- Holds two folding wire handles on the outside of a mug, one strap near the top and one near the bottom; the same piece must serve both places.
- Datum: the mug's axis and the strap's mid-height.
- Mug wall: titanium sheet, 0.4 mm, 40 mm outside radius. It may not be pierced.
- Two upright wires of 2.5 mm lie against the wall, their axes 41.25 mm from the mug's axis and 16° to each side of the strap's middle. Each enters from one edge and ends 0.6 mm short of mid-height. Outside, it bends away into an arm about 8 mm from mid-height.
- The wires turn through 180°. Their bends press on the strap's edge with about 4.5 N, and this friction holds the handles.
- Worst load: 8.6 N outward on each wire.
- Boiling water inside, flame below, rain; bare metal.
- 100,000 a year.

The wall cannot be pierced, so the strap is spot welded to it, and like metal welds best: titanium grade 2 strip, 0.6 mm thick and 10 mm wide.

Each wire gets a raised channel, closed behind by the wall. It is 2.6 mm high with a round crown, so the wire has 0.1 mm of play. The flanks stand at 72° to the wall; a wire wedges there only if friction exceeds tan 36° = 0.73.

Welds sit 6 to 7 mm to each side of every channel, so the 8.6 N pull is shared and neither weld is peeled alone. Taken as a 13.5 mm beam with only half its width working, the channel sees 8.6 × 13.5 / 4 / 0.3 = 97 MPa, against a yield near 350 MPa. The strap spans 64° to give the outer welds a foot of about 8 mm.

It is blanked and formed in dies. The root radii are two thicknesses, and the corners are rounded to 2.5 mm.

The part in CadQuery (millimetres):

```python
"""Hinge strap."""

from math import cos, hypot, radians, sin, tan
import cadquery as cq

DENT_D = 2  # the dimple that the electrode leaves at each spot weld
DENT_DEPTH = 0.1
CUP_R = 40
WIRE_D = 2.5
HINGE_ANGLE = 16  # each hinge from the middle of the straps
STRAP_T = 0.6
STRAP_SPAN = 64  # degrees round the wall
STRAP_W = 10
STRAP_CORNER = 2.5
STRAP_ROOT_R = 2 * STRAP_T
CHANNEL_H = WIRE_D + 0.1  # its crown is round about the stub
CHANNEL_FLANK = 72  # too steep for the stub to wedge between flank and wall
STRAP_WELDS = (7, 26)  # degrees from the middle to the spot welds on both sides of a channel


def polar(r, angle):
    return r * cos(radians(angle)), r * sin(radians(angle))


def ridge(height, crown_r, flank):
    """The room under a channel that stands on x = 0: sloping sides and a round crown."""
    apex = height + crown_r * (1 / cos(radians(flank)) - 1)
    half = (apex + 1) / tan(radians(flank))
    return (
        cq.Workplane("XY")
        .polyline([(-1, -half), (apex, 0), (-1, half)])
        .close()
        .extrude(STRAP_W, both=True)
        .edges("|Z")
        .edges(">X")
        .fillet(crown_r)
    )


def dent():
    """A weld dimple in a face at x = 0."""
    r = (DENT_D**2 / 4 + DENT_DEPTH**2) / (2 * DENT_DEPTH)
    return cq.Workplane("XY").sphere(r).translate((r - DENT_DEPTH, 0, 0))


def strap_seat(thickness=0):
    """What a strap lies on: the cup's wall, with a ridge at each hinge, grown by a thickness."""
    wall_r = CUP_R + thickness
    seat = cq.Workplane("XY").circle(wall_r).extrude(STRAP_W, both=True)
    channel = ridge(CHANNEL_H + thickness, CHANNEL_H / 2 + thickness, CHANNEL_FLANK).translate((CUP_R, 0, 0))
    for side in (-1, 1):
        seat = seat.union(channel.rotate((0, 0, 0), (0, 0, 1), side * HINGE_ANGLE))
    return (
        seat.edges("|Z")
        .filter(lambda e: abs(hypot(e.Center().x, e.Center().y) - wall_r) < 0.01 and abs(e.Center().y) > 1)
        .fillet(STRAP_ROOT_R + STRAP_T - thickness)
    )


across = 2 * (CUP_R + STRAP_T) * sin(radians(STRAP_SPAN / 2))
blank = cq.Workplane("YZ").rect(across, STRAP_W).extrude(2 * CUP_R).edges("|X").fillet(STRAP_CORNER)

# ends square to the sheet, as blanked
sector = (
    cq.Workplane("XY")
    .polyline([(0, 0), polar(2 * CUP_R, -STRAP_SPAN / 2), polar(2 * CUP_R, STRAP_SPAN / 2)])
    .close()
    .extrude(STRAP_W, both=True)
)

strap = strap_seat(STRAP_T).cut(strap_seat()).intersect(blank)
for side in (-1, 1):
    for angle in STRAP_WELDS:
        strap = strap.cut(dent().translate((CUP_R + STRAP_T, 0, 0)).rotate((0, 0, 0), (0, 0, 1), side * angle))

result = strap.intersect(sector)
```
